Design the closed cap that goes over the pressure setting screw of a hydraulic motor. It keeps oil in and dirt out, and comes off whenever the pressure is reset. The datum is the top face of the screw's lock nut.

- Screw: M20 x 1.5, standing 10 to 13 mm above the datum, depending on the setting. The cap screws onto it and must not press on its end.
- Seal: a copper ring, 20 x 26 x 1.5 mm, lies on the datum under the cap.
- Four socket screws stand round it, 46 mm from the axis. Their heads are 21 mm in diameter and reach 6 mm above the datum. A spanner must swing over them.
- Oil inside reaches 5 bar.
- Mud, wash-down and mineral oil.
- Yearly need: 3,000.

A spanner placed low on this cap would strike the four screw heads. So the cap starts as a plain round skirt, 10 mm high, and the hexagon sits on top of it. With the 1.5 mm ring below, the flats begin 11.5 mm above the lock nut, 5.5 mm clear of the heads.

The skirt is 29.5 mm in diameter, so its end face covers the 26 mm ring with 1.75 mm to spare all round. The hexagon is 30 mm across flats and 8 mm high, so the skirt turns cleanly out of the same hexagonal shape.

The screw enters the cap by 8.5 to 11.5 mm. The thread is 13 mm deep, so the screw's end never jams in it, and the drilled hole goes 2.5 mm deeper to give the tap room. That leaves a 2.5 mm crown. At 5 bar it bends to about 0.75 x 0.5 x (9.25 / 2.5)² = 5 MPa, which is negligible.

I turn it from free-cutting steel and paint it.

The part in FreeCAD (millimetres):

```python
"""Control cap. z = 0 is its lower end face, on the copper ring, 1.5 mm above the top of the lock nut."""

import math
import FreeCAD as App
import Part
from FreeCAD import Vector

SETTER_THREAD = 20
CAP_FLATS, CAP_HEIGHT, CAP_SKIRT = 30, 18, (29.5, 10)


def tan(a):
    return math.tan(math.radians(a))


def tapped(tap, tap_depth, depth, pitch):
    """A cutter for a tapped hole that runs up from z = 0."""
    d = round(tap - pitch, 1)
    drilled = Part.makeCylinder(d / 2, depth + 1, Vector(0, 0, -1))
    thread = Part.makeCylinder(tap / 2, tap_depth + 1, Vector(0, 0, -1))
    return drilled.fuse(thread).removeSplitter()


def half_section(*points):
    """A face to revolve about z, through (r, z)."""
    corners = [Vector(0, r, z) for r, z in points]
    return Part.Face(Part.makePolygon(corners + corners[:1]))


def hexagon(flats, foot, top):
    """Six flats on a round whose upper edge is turned off at 30 degrees."""
    radius = flats / 2 / math.cos(math.radians(30))
    corners = [
        Vector(radius * math.cos(math.radians(a)), radius * math.sin(math.radians(a)), foot)
        for a in range(0, 360, 60)
    ]
    bar = Part.Face(Part.makePolygon(corners + corners[:1])).extrude(Vector(0, 0, top - foot))
    section = half_section((0, foot), *hexagon_profile(flats, foot, top), (0, top))
    return bar.common(section.revolve(Vector(0, 0, 0), Vector(0, 0, 1), 360))


def hexagon_profile(flats, foot, top):
    corners = round(1.1 * flats) / 2
    return [(corners, foot), (corners, top - (corners - flats / 2 + 0.5) * tan(30)), (flats / 2 - 0.5, top)]


CAP_HOLE = tapped(SETTER_THREAD, 13, CAP_HEIGHT - 2.5, 1.5)

cap = Part.makeCylinder(CAP_SKIRT[0] / 2, CAP_SKIRT[1])
cap = cap.fuse(hexagon(CAP_FLATS, CAP_SKIRT[1], CAP_HEIGHT)).removeSplitter()
cap = cap.cut(CAP_HOLE)

result = cap
Part.show(result)
```
